At the idler end of a belt-driven axis, a plate closes the beam and takes the belt's tension. Positions are from the beam's centreline and underside.

The beam is 180 × 90 mm with M8 threads at (±67.5, 22.5) and (±67.5, 67.5). Its end is open in the middle; the nearest upright webs stand at y 43 to 47.5. Two M10 hexagon screws at (±34.5, 78.5) pull the idler axle outward, each with up to 6,150 N. They have 20 mm washers and are turned with a 16 mm socket. Their heads must stand 2.4 mm proud for a locking plate, which is held by M4 screws at (±50.5, 78.5) that reach 7 mm in. The idler's housing butts on the inner face, with M6 threads at (±35.5, 54). Two 25 mm buffers with M8 studs sit inside at (±55, 125.5); the carriage may press 4,300 N on the pair.

Yearly need: 150.

The tension screws decide the thickness. They pull 10.75 mm inside the middle of the beam's webs, so each side bends the plate with 6,150 × 10.75 = 66 N m. If only a 40 mm high strip carried that, a 15 mm plate would see about 93 MPa through the counterbore, which 6061-T6 bears.

Each tension screw gets a counterbore 24 mm wide for the socket and 6 mm deep. With a 2 mm washer and a 6.4 mm head, that leaves the head 2.4 mm proud.

The plate is milled and anodised. All its holes open from the outer face and are cut in one set-up; the beam's side is then faced. The M4 threads are blind, 9 mm deep. Above the beam the outline narrows in rounded shoulders to z 138, and the buffers still have metal behind their whole face.

CAD program (build123d, mm):

```python
"""Far end plate, drawn flat: x across the beam and y up from its underside (the text's y and z), z outward from the beam's end."""

from math import cos, radians, sin, sqrt
from build123d import *

def grid(xs, ys):
    return [(x, y) for x in xs for y in ys]


def both(*sizes):
    return sorted(sign * size for size in sizes for sign in (-1, 1))


PITCH = {4: 0.7, 5: 0.8, 6: 1.0, 8: 1.25, 10: 1.5}
TAP_DRILL = {4: 3.3, 5: 4.2, 6: 5.0, 8: 6.8, 10: 8.5}
CLEARANCE = {4: 4.5, 6: 6.6, 8: 9.0, 10: 11.0}
COUNTERBORE = {4: (8, 4.2), 6: (11, 6.5), 8: (14, 8.2)}  # diameter, depth
RUN_OUT = 3  # pitches drilled past a blind thread
BUFFER_D = 25
BEAM_W = 180
GRID = 45
INNER_SLOT, OUTER_SLOT = GRID / 2, 1.5 * GRID
PORTS = grid(both(OUTER_SLOT), (INNER_SLOT, OUTER_SLOT))  # y, z
PLATE_T, PLATE_H, PLATE_FOOT_R = 15, 138, 3
SHOULDER_Y, SHOULDER_R, SHOULDER_ANGLE, SHOULDER_FOOT = 55, 20, 20, 88
BUFFER_Z = PLATE_H - BUFFER_D / 2
FAR_BUFFER_Y = 55
HEAD = 119
AXIS_Z = PLATE_H - HEAD / 2
FORK_SCREWS = grid(both(35.5), [54])
TENSION_D = 10
TENSION_Y = 34.5
TENSION_BORE = (24, 6)  # room for a 16 mm socket
GUARD_SCREW_Y, GUARD_THREAD = 50.5, 9


def tapped(size, depth):
    """A blind thread at each current location."""
    Hole(size / 2, depth)
    Hole(TAP_DRILL[size] / 2, depth + RUN_OUT * PITCH[size])


def counterbored(size, bore=None):
    """A cap screw's through hole at each current location."""
    diameter, depth = bore or COUNTERBORE[size]
    CounterBoreHole(CLEARANCE[size] / 2, diameter / 2, depth)


def end_plate_outline():
    lean = radians(SHOULDER_ANGLE)
    crest = Vector(SHOULDER_Y + SHOULDER_R * cos(lean), PLATE_H - SHOULDER_R * (1 - sin(lean)))
    down, foot = Vector(sin(lean), -cos(lean)), Vector(BEAM_W / 2, SHOULDER_FOOT)
    reach = foot - crest - Vector(cos(lean), sin(lean)) * SHOULDER_R
    hollow = crest + down * (reach.dot(down) - sqrt(SHOULDER_R**2 - reach.cross(down).length ** 2))
    with BuildSketch() as outline:
        with BuildLine():
            FilletPolyline((0, 0), (BEAM_W / 2, 0), foot, radius=PLATE_FOOT_R)
            RadiusArc(foot, hollow, SHOULDER_R)
            Line(hollow, crest)
            RadiusArc(crest, (SHOULDER_Y, PLATE_H), -SHOULDER_R)
            Line((SHOULDER_Y, PLATE_H), (0, PLATE_H))
            mirror(about=Plane.YZ)
        make_face()
    return outline.face()


with BuildPart() as plate:
    extrude(end_plate_outline(), PLATE_T, dir=(0, 0, 1))
    with Locations((0, 0, PLATE_T)):
        with Locations(PORTS):
            counterbored(8)
        with Locations(grid(both(TENSION_Y), [AXIS_Z])):
            counterbored(TENSION_D, TENSION_BORE)
        with Locations(FORK_SCREWS):
            counterbored(6)
        with Locations(grid(both(GUARD_SCREW_Y), [AXIS_Z])):
            tapped(4, GUARD_THREAD)
        with Locations(grid(both(FAR_BUFFER_Y), [BUFFER_Z])):
            Hole(4)

result = plate.part
```
